- Closes the top of a small air cylinder at 7 bar and comes out for service.
- Datum: a shoulder in the housing where the 14.3 mm bore meets a 15.88 mm recess. The bore has a lead-in 0.35 long.
- Retaining ring above: 0.64 thick, about 14.3 inside diameter; its groove's upper face is 1.24 above the shoulder.
- Seal: O-ring 12.5 × 1 in the bore.
- Piston below: its top comes to 2.25 below the shoulder, and the round head of its screw, 5.2 across, to 1.30 below.
- A 1 mm air drilling enters the bore, centred 2.26 below the shoulder; the seal must stay above it.
- Dust and coolant splashes outside. 1,500 a year.

The air pushes up with 0.7 × 160.6 = 112 N, and the ring holds it. A flange 15.7 across and 0.4 thick rests on the shoulder. It leaves 0.2 of end play under the ring, so the ring can be wound in. Shear in the flange is only 112 / (π × 14.18 × 0.4) = 6 N/mm².

Below it a 14.18 spigot reaches 2.0 down, 0.25 short of the piston. The seal groove is 12.7 across, which squeezes the O-ring by 20%. It starts 0.3 below the flange. When air lifts the cap by its 0.2 play, the ring still touches the bore about 0.6 below the shoulder, past the lead-in.

A hollow 7.5 across and 1 deep makes room for the screw head, with 0.3 to spare. The 1.4 left above it bends at roughly 25 N/mm².

It is turned from 7075-T6, with spigot, groove and hollow in one chucking, and hard anodised.

CAD program (build123d, mm):

```python
"""Cap. Top face at z = 0."""

from build123d import *

EDGE = 0.15  # broken edge of turned pieces
CAP_FLANGE_D, CAP_FLANGE_T = 15.7, 0.4  # lies on a shoulder under the ring
CAP_D, CAP_LAND = 14.18, 0.4  # 0.07 clear when cap and bore are anodised
CAP_NECK = 0.3  # keeps the seal below the bore's lead-in when the air lifts the cap
CAP_GROOVE_D, CAP_GROOVE_W = 12.7, 1.3
CAP_H = CAP_FLANGE_T + CAP_NECK + CAP_GROOVE_W + CAP_LAND
CAP_HOLLOW_D, CAP_HOLLOW_H = 7.5, 1  # room for the head of the piston screw
UP = (Align.CENTER, Align.CENTER, Align.MIN)

r = CAP_D / 2
with BuildPart() as cap:
    with BuildSketch(Plane.XZ):
        Polygon((0, 0), (0, -CAP_H), (r - EDGE, -CAP_H), (r, EDGE - CAP_H), (r, -CAP_FLANGE_T), (CAP_FLANGE_D / 2, -CAP_FLANGE_T), (CAP_FLANGE_D / 2, 0), align=None)
        with Locations((CAP_GROOVE_D / 2, -CAP_FLANGE_T - CAP_NECK)):
            Rectangle(r, CAP_GROOVE_W, align=(Align.MIN, Align.MAX), mode=Mode.SUBTRACT)
    revolve(axis=Axis.Z)
    with Locations((0, 0, -CAP_H)):
        Cylinder(CAP_HOLLOW_D / 2, CAP_HOLLOW_H, align=UP, mode=Mode.SUBTRACT)

result = cap.part
```
